This is the rear end piece of a servo motor. It holds the shaft's rear bearing and carries brake and cap.

Datum: the housing's rear face, on the motor's axis. The housing is an octagon, 172 mm over flats, with a 150 bore. Four M6 tie screws pass its corners on radius 84, the first at 22.5°; their heads must not stand out behind. The bearing, 52 x 15, starts 4 inside the housing. It must slide, pushed by a wave spring of 41 x 51 that needs 2.5 mm behind it and gives 200 N.

The brake seats 20 behind the datum, with a spigot of 43.98, 4 long, and three M5 on radius 48 from 90°. It reacts 60 N m. The cap seats on the same plane with four M5 on radius 68 from 67.5°. A 10 mm way for leads is needed at radius 52, 0°. Yearly need: 900.

Bearing seat, brake pilot and housing spigot must share one axis, so this is a turned piece in 6061-T6. Eight flats at 172 mm are then milled to match the housing.

A spigot of 150 h6, drawn at 149.98 mm and 4 long, enters the housing. Nothing else centres the shield: with 0.2 mm of play in the 150 mm bore, the bearing could sit 0.1 mm off the motor's axis. In a bore of 150 H7 the h6 spigot leaves 0.033 mm at most. The housing's designer is asked for that H7 bore, and the front flange's designer for a 150 h6 spigot too, or the front bearing could still sit 0.1 mm off. The bearing seat is 52.02 mm, so the outer ring can slide, and 17.5 deep: 15 for the bearing and 2.5 for the spring. The spring rests on the step down to the 44 mm bore, which also centres the brake from behind.

The body is 20 mm thick, which puts the brake on its plane and leaves 14 mm of thread for the M5 screws. At 60 N m each brake screw sees 60 / (3 x 0.048) = 417 N. The tie screws' heads sink into 11 mm counterbores, 7 deep. A 10 mm hole lets the leads through.

The part in build123d (millimetres):

```python
"""Main motor shield."""

import math
from collections import namedtuple
from build123d import *

def polar(radius, angle, centre=(0, 0)):
    return centre[0] + radius * math.cos(math.radians(angle)), centre[1] + radius * math.sin(math.radians(angle))


def circle_of(radius, count, first=0, centre=(0, 0)):
    return [polar(radius, first + 360 * k / count, centre) for k in range(count)]


UP = (0, 0, 1)
PITCH = {3: 0.5, 4: 0.7, 5: 0.8, 6: 1, 8: 1.25, 10: 1.5, 12: 1.75, 16: 2, 20: 2.5, 24: 3}
CLEARANCE = {3: 3.4, 4: 4.5, 5: 5.5, 6: 6.6, 8: 9, 10: 11, 12: 13.5, 16: 17.5, 20: 22, 24: 26}
DRILL_POINT, HSS_POINT, REAM_STOCK = 140, 118, 0.5
Seat = namedtuple("Seat", "at way d depth core lead", defaults=(0, 0))  # round recess; core: what is open before; lead: chamfer of a fit
Drilled = namedtuple("Drilled", "at way d depth tap thread pitch", defaults=(0, 0, 0))


class Gland(Seat):
    """A seal's seat: its lead-in lies 30 degrees to the axis."""


class Reamed(Drilled):
    """A dowel's hole, H7."""


def tapped(at, way, size, thread, pitch=None):
    pitch = pitch or PITCH[size]
    return Drilled(at, way, round(size - pitch, 1), thread + 2 * pitch, size, thread, pitch)


def passing(at, way, size, depth):
    """A clearance hole through 'depth' of metal."""
    return Drilled(at, way, CLEARANCE[size], depth + 1)


def spun(profile, at=(0, 0, 0), way=UP):
    """A (radius, height) profile revolved about 'way'."""
    section = Face(Wire.make_polygon([(r, 0, z) for r, z in profile]))
    return Solid.revolve(section, 360, Axis.Z).moved(Plane(at, z_dir=way).location)


def lead_depth(seat):
    return seat.lead / math.tan(math.radians(30 if isinstance(seat, Gland) else 45))


def cutter(cut):
    r = cut.d / 2
    if isinstance(cut, Seat):
        mouth = [(r + cut.lead, 0), (r, -lead_depth(cut))] if cut.lead else [(r, 0)]
        return spun([(0, 0), *mouth, (r, -cut.depth), (0, -cut.depth)], cut.at, cut.way)
    if isinstance(cut, Reamed):
        drill = r - REAM_STOCK / 2
        return spun([(0, 1), (r, 1), (r, -cut.depth), (drill, -cut.depth), (0, -cut.depth - drill / math.tan(math.radians(HSS_POINT / 2)))], cut.at, cut.way)
    mouth = [(cut.tap / 2, 1), (cut.tap / 2, -cut.thread), (r, -cut.thread)] if cut.tap else [(r, 1)]
    point = r / math.tan(math.radians(DRILL_POINT / 2)) if cut.d <= 25 else 0
    return spun([(0, 1), *mouth, (r, -cut.depth), (0, -cut.depth - point)], cut.at, cut.way)


def machine(cuts):
    """Takes the seats, then the holes, out of the part that is being built."""
    for kind in (Seat, Drilled):
        if tools := [cutter(cut) for cut in cuts if isinstance(cut, kind)]:
            add(tools, mode=Mode.SUBTRACT)


Motor = namedtuple("Motor", "square corner spigot circle screw flats bore length ties")
MAIN = Motor(190, 240, 180, 215, 12, 172, 150, 155, 84)  # this motor's sizes; the shield uses flats, bore and ties
SHIELD_T = 20
PLAY = 0.02  # on the diameter of the bearing's seat, so that the outer ring can slide


def turned(profile, cuts=(), grooves=()):
    """Grooves are (root diameter, from, to)."""
    with BuildPart() as piece:
        with BuildSketch(Plane.XZ):
            Polygon(*profile, align=None)
            for root, z0, z1 in grooves:
                with Locations((root / 2, z0)):
                    Rectangle(root, z1 - z0, align=Align.MIN, mode=Mode.SUBTRACT)
        revolve(axis=Axis.Z)
        machine(cuts)
    return piece.part


def stepped(outside, bore=(), lead=0.5):
    """A profile from (diameter, from, to) steps outside and inside; each corner that stands out has a lead-in chamfer."""
    inside = [(d / 2, z) for d, *ends in bore for z in ends] or [(0, outside[0][1]), (0, outside[-1][2])]
    corners = [Vector(d / 2, z) for d, *ends in outside for z in ends] + [Vector(p) for p in inside[::-1]]
    profile = []
    for before, p, after in zip(corners[-1:] + corners, corners, corners[1:] + corners[:1]):
        stands_out = (p - before).cross(after - p).Z > 0 and p.X > 0 and min((p - before).length, (after - p).length) > 2.5 * lead
        profile += [p + (q - p).normalized() * lead for q in (before, after)] if stands_out else [p]
    return [(round(p.X, 4), round(p.Y, 4)) for p in profile]


REAR_BEARING = (25, 52, 15)
REGISTER = 4
REGISTER_PLAY = 0.02  # on the spigot's diameter: 150 h6, for the housing's 150 H7 bore
CAP_SCREWS = circle_of(68, 4, 67.5)
BRAKE_SCREWS = circle_of(48, 3, 90)
LEAD_R, LEAD_D = 52, 10  # the way through shield and brake for the leads of brake and thermistor
BRAKE_PILOT = 44
WAVE_ROOM = 2.5


def tie_screws(motor):
    return circle_of(motor.ties, 4, 22.5)


def octagon(flats):
    return circle_of(flats / 2 / math.cos(math.pi / 8), 8, 22.5)


def trimmed(profile, corners, cuts, grooves=()):
    """A turned piece with flats milled round it."""
    with BuildPart() as piece:
        add(turned(profile, grooves=grooves))
        with BuildSketch():
            Polygon(*corners, align=None)
        extrude(amount=200, both=True, mode=Mode.INTERSECT)
        machine(cuts)
    return piece.part


def motor_shield(motor):
    seat = REAR_BEARING[2] - REGISTER + WAVE_ROOM
    profile = stepped([(motor.bore - REGISTER_PLAY, -REGISTER, 0), (motor.flats + 10, 0, SHIELD_T)], [(REAR_BEARING[1] + PLAY, -REGISTER, seat), (BRAKE_PILOT, seat, SHIELD_T)])
    cuts = [*[cut for p in tie_screws(motor) for cut in (Seat((*p, SHIELD_T), UP, 11, 7, 6), passing((*p, SHIELD_T), UP, 6, SHIELD_T))],
            *[tapped((*p, SHIELD_T), UP, 5, 14) for p in CAP_SCREWS + BRAKE_SCREWS], Drilled((LEAD_R, 0, SHIELD_T), UP, LEAD_D, SHIELD_T + REGISTER + 0.5)]
    return profile, octagon(motor.flats), cuts


motor = MAIN

result = trimmed(*motor_shield(motor))
```
